Please close the chain case on a field robot's flank against mud and water; 120 a year. Datum: floor midway between the axles, x rearward, y up, in mm.

The case rim's outside runs through about (±45,245), (±208,178), (±208,112), (±181,85), (±153,85), (±66,117), with a 6 wide foam gasket. Eight M4 posts stand at (±13,154), (±75,125), (±118,200), (±197,168).

Wheel hubs, 32 diameter, pass at (±162.5,130.5). Each carries a rubber ring whose lip runs on your outer face at 39 diameter.

Above y 170.5 the hood leaves a trapezoid open: top edge 194 long at y 271.5, centred on x 14.5, flanks at 39°. Close it from behind; 2 mm of depth is free. Frame tubes start at x ±208, y 145.5 to 170.5.

A mechanic must see and oil both chains with the wheels on. The clear space inside their loops lies round (±32,198), 24 across.

One flat sheet can do both jobs here: lid of the case and backing for the hood's opening. I cut it by laser from 1.5 mm S235 and powder coat it. That leaves 0.5 mm to the hood in the 2 mm available.

The lower part follows the case rim, so the gasket is pressed all round. The upper part repeats the hood's trapezoid, grown by 5 mm, so along the top and flanks no gap shows and splashes meet an overlap. It starts 1 mm above the frame tubes, and beside them the edge is cut back by 0.5 mm. At the foot that 1 mm alone would leave the opening a slit 28 mm long over the rear tube, from x 208 to 236. I have it filled with a bead of elastic sealant once the cover is screwed on, before the hood goes on. The bead runs on to the cover's corner at x 243 and is wiped flush with the outer face, so that it stays clear of the hood. Whoever takes the cover off must cut the bead and lay a new one; for a look at the chains, or to oil them, the cover stays on.

The hub holes are 34 mm: 1 mm clear of the turning hub all round, yet small enough to leave the sealing lip a flat face at 39 mm. Eight 4.5 mm holes take the M4 screws.

Two 20 mm windows at (±32,198) open into the chain loops. Rubber plugs shut them.

CAD program (CadQuery, mm):

```python
"""Chain cover."""

import math
import cadquery as cq

WHEELBASE = 325
TYRE_D = 261
AXLE_Y = WHEELBASE / 2
AXLE_Z = TYRE_D / 2
FRONT = -298
REAR = 327
MIDDLE = (FRONT + REAR) / 2
NOTCH_L, NOTCH_Z, NOTCH_ANGLE = 194, 271.5, 39  # the opening over each chain cover
TUBE, FRAME_Z = 25, 145.5
SILL_Z = FRAME_Z + TUBE
CASE_T = 2
CASE_END = 208
CASE_SEAM = 126
ROOF_LINE = [(45, 244), (CASE_END - CASE_T / 2, 177), (CASE_END - CASE_T / 2, CASE_SEAM)]  # middle of the strip
FLOOR_LINE = [(66, 118), (153, 86), (181, 86), (CASE_END - CASE_T / 2, 112), ROOF_LINE[-1]]  # dips below the belly round the sprockets
ROLLER_PIVOT = (13, 154)  # the cover post on which a roller arm swings
POSTS = [(197, 168), (118, 200), (75, 125), ROLLER_PIVOT]
COVER_T = 1.5
COVER_LAP = 5
COVER_HOLE = 34
COVER_PLAY = 0.5
WINDOW_AT, WINDOW_D = (32, 198), 20  # between the tyres, its plug inside each chain's loop, new or worn: to see, feel and oil it
CLEAR = {3: 3.4, 3.5: 3.8, 4: 4.5, 5: 5.5, 6: 6.6, 8: 9}  # clearance holes


def both_ways(half):
    """A line that is given from the middle outward, with its mirror image before it."""
    return [(-a, b) for a, b in reversed(half)] + list(half)


def beside(line, distance):
    """The corners of a line that runs at this distance to the left of another."""
    points = [cq.Vector(*p) for p in line]
    lefts = [cq.Vector(a.y - b.y, b.x - a.x).normalized() for a, b in zip(points, points[1:])]
    return [p + (m + n) * (distance / (1 + m.dot(n))) for p, m, n in zip(points, lefts[:1] + lefts, lefts + lefts[-1:])]


def notch_outline(lap, bottom):
    """The hood's side opening, grown by lap, from this height up."""
    top = NOTCH_L / 2 + lap * math.tan(math.radians(NOTCH_ANGLE / 2))
    foot = top + (NOTCH_Z + lap - bottom) / math.tan(math.radians(NOTCH_ANGLE))
    return [(MIDDLE - foot, bottom), (MIDDLE + foot, bottom), (MIDDLE + top, NOTCH_Z + lap), (MIDDLE - top, NOTCH_Z + lap)]


def case_outline():
    """The chain case from the side: x to the rear, y up."""
    roof, floor = beside(both_ways(ROOF_LINE), CASE_T / 2), beside(both_ways(FLOOR_LINE), -CASE_T / 2)
    return floor[1:-1] + roof[-2:0:-1]


# sealant fills the 1 mm over the rear tube
lap = cq.Workplane("XY").polyline(notch_outline(COVER_LAP, SILL_Z + 1)).close().extrude(COVER_T)

result = (
    cq.Workplane("XY")
    .polyline(case_outline())
    .close()
    .extrude(COVER_T)
    .edges("|Z")
    .fillet(2 * CASE_T)
    .union(lap)
    .pushPoints(both_ways([(CASE_END, SILL_Z + 1 - (TUBE + 2) / 2)]))
    .rect(2 * COVER_PLAY, TUBE + 2)  # clear of the outriggers
    .cutThruAll()
    .pushPoints(both_ways([(AXLE_Y, AXLE_Z)]))
    .circle(COVER_HOLE / 2)
    .cutThruAll()
    .pushPoints(both_ways(POSTS))
    .circle(CLEAR[4] / 2)
    .cutThruAll()
    .pushPoints(both_ways([WINDOW_AT]))
    .circle(WINDOW_D / 2)
    .cutThruAll()
)
```
